The arms of a washing drone plug into its body and are secured by hand. This part draws the arm's plug home and keeps it there in flight.

Positions run outward along the arm from the body sleeve's mouth:
- The sleeve has an M45 × 1.5 outside thread from -7 to 0 mm.
- The plug's flange, 43 mm across, lies from 0 to 2.5 mm. The arm's 40 mm tube follows.
- The plastic body ends at -9 mm and must not be touched.
- The plug carries the arm's bending. This part only keeps it seated.
- A wet or gloved hand turns it, with about 5 N m.
- It must not shake loose, nor come off the arm when undone.
- 600 a year, in water and detergent.

A nut with an inward lip does all of this. The thread draws it on to the sleeve, and the lip, 3 mm thick with a 40.4 mm bore, presses on the 43 mm flange. The same lip can't pass the flange, so the collar stays on the arm. A hand's 5 N m gives roughly 550 N of pull, about 3 MPa under the lip.

I turn it from 6061 tube and anodise it. It is 50 mm across and 14 mm long and ends 0.5 mm short of the plastic. The thread is 8 mm long, and beyond it a relief of 45.4 mm lets the tool run out and clears the flange.

Hand tightness alone wouldn't survive the vibration. A groove of 41.6 mm in the lip holds an O-ring with 1 mm cord. On the 40 mm tube it has 0.8 mm of room, so it is squeezed by a fifth and drags. Twenty-four flutes, 0.6 mm deep, give wet fingers a grip.

The part in CadQuery (millimetres):

```python
"""Collar. z = 0 is its inner end, and z rises outward along the arm; screwed home, it has the sleeve's mouth at z = 8.5."""

import cadquery as cq

EDGE = 0.5  # lead-in chamfer
THREAD_D = 45
COLLAR_D, COLLAR_L, COLLAR_LIP, COLLAR_BORE, FLUTES, FLUTE_D, FLUTE_DEPTH = 50, 14, 3, 40.4, 24, 4, 0.6
LOCK_Z, LOCK_GROOVE_D, LOCK_GROOVE_W = COLLAR_L - COLLAR_LIP / 2, 41.6, 1.3  # an O-ring 40 x 1 drags on the tube, so the collar can't shake loose


def turned(outside, inside):
    points = [(diameter / 2, z) for diameter, z in [*outside, *inside[::-1]]]
    return cq.Workplane("XZ").polyline(points).close().revolve(360, (0, 0, 0), (0, 1, 0))


def band(diameter, low, high, edge=EDGE):
    """A cylinder with both ends chamfered; a negative edge makes a bore."""
    return [(diameter - 2 * edge, low), (diameter, low + abs(edge)), (diameter, high - abs(edge)), (diameter - 2 * edge, high)]


COLLAR_THREAD_L, COLLAR_RELIEF_D = 8, THREAD_D + 0.4
COLLAR_OUTSIDE = band(COLLAR_D, 0, COLLAR_L, 0.8)
COLLAR_INSIDE = [
    (THREAD_D + 0.6, 0), (THREAD_D, 0.3), (THREAD_D, COLLAR_THREAD_L), (COLLAR_RELIEF_D, COLLAR_THREAD_L),
    (COLLAR_RELIEF_D, COLLAR_L - COLLAR_LIP), (COLLAR_BORE, COLLAR_L - COLLAR_LIP), (COLLAR_BORE, COLLAR_L),
]
FLUTE_R = (COLLAR_D + FLUTE_D) / 2 - FLUTE_DEPTH

lock_groove = (
    cq.Workplane("XY", origin=(0, 0, LOCK_Z - LOCK_GROOVE_W / 2))
    .circle(LOCK_GROOVE_D / 2)
    .extrude(LOCK_GROOVE_W)
)
flutes = (
    cq.Workplane("XY")
    .polarArray(FLUTE_R, 0, 360, FLUTES)
    .circle(FLUTE_D / 2)
    .extrude(COLLAR_L)
)

result = turned(COLLAR_OUTSIDE, COLLAR_INSIDE).cut(lock_groove).cut(flutes)
```
